Four short supports carry the upper half of a delivery robot above its welded steel frame, and they also locate it. Heights are from the floor: the frame rail's top is at 163 mm, with a 10 mm hole through its 1.5 mm wall; an aluminium lid 2 mm thick, with a 14.4 mm hole, lies at 188; on the lid stands an upper post with a 14 mm seat, 4 mm deep, whose end ring bears from 15 to 19 mm across. An M8 bolt comes down through that post, ends at 181.6 and is tightened to 18 N m. The support is joined to the rail for good. With 1,200 needed a year, all four must line up without adjustment.

Everything this piece meets is round and on one axis, so it is turned from 20 mm steel bar, which also welds to the rail.

- A peg 9.9 mm across and 2 mm long drops into the rail's hole and places the post for welding.
- The body is 25 mm high, from rail to lid.
- A pilot of 13.9 mm rises 5 mm: 2 through the lid and 3 into the upper post's seat, which leaves 1 mm free above it.

The M8 thread runs 16 mm down from the pilot's top. The bolt engages 11.4 mm of it and stops 4.6 mm short of its end.

At 18 N m the bolt pulls with about 18 / (0.2 × 0.008) = 11 kN. The upper post's ring of 107 mm² presses the lid with 105 MPa, below its yield of about 190. That clamping force closes through the post's own shoulder, so the weld at the rail does not carry it.

The part in CadQuery (millimetres):

```python
"""Lower post."""

from math import radians, tan
import cadquery as cq

LID_T = 2
LOWER_TUBE = 25
POST_D = 20
POST_THREAD = 16
PILOT_D = 14
PILOT_L = 3
PILOT_PLAY = 0.1
PEG_D = 10
PEG_L = 2


def turned(*points):
    """Half section of a round piece: radius and height."""
    return cq.Workplane("XZ").polyline(points).close()


def make_lower_post():
    """Its peg stands in the rail, and its pilot locates lid and upper post; z = 0 is the rail's top."""
    top = LOWER_TUBE + LID_T + PILOT_L
    post = (
        cq.Workplane("XY", origin=(0, 0, -PEG_L))
        .circle((PEG_D - PILOT_PLAY) / 2)
        .extrude(PEG_L)
        .faces(">Z")
        .workplane()
        .circle(POST_D / 2)
        .extrude(LOWER_TUBE)
        .faces(">Z")
        .workplane()
        .circle((PILOT_D - PILOT_PLAY) / 2)
        .extrude(LID_T + PILOT_L)
        .faces("<Z or >Z")
        .edges()
        .chamfer(0.5)
    )
    return post.cut(tapped_hole(8, POST_THREAD).translate((0, 0, top)))


def tapped_hole(d, depth):
    """A blind thread under z = 0, with the tap drill's run-on and point."""
    core, run = {6: 5, 8: 6.8}[d] / 2, depth + 5
    return turned(
        (0, 0), (0, -run - core * tan(radians(31))), (core, -run), (core, -depth), (d / 2, -depth), (d / 2, 0)
    ).revolve(360, (0, 0, 0), (0, 1, 0))


result = make_lower_post()
```
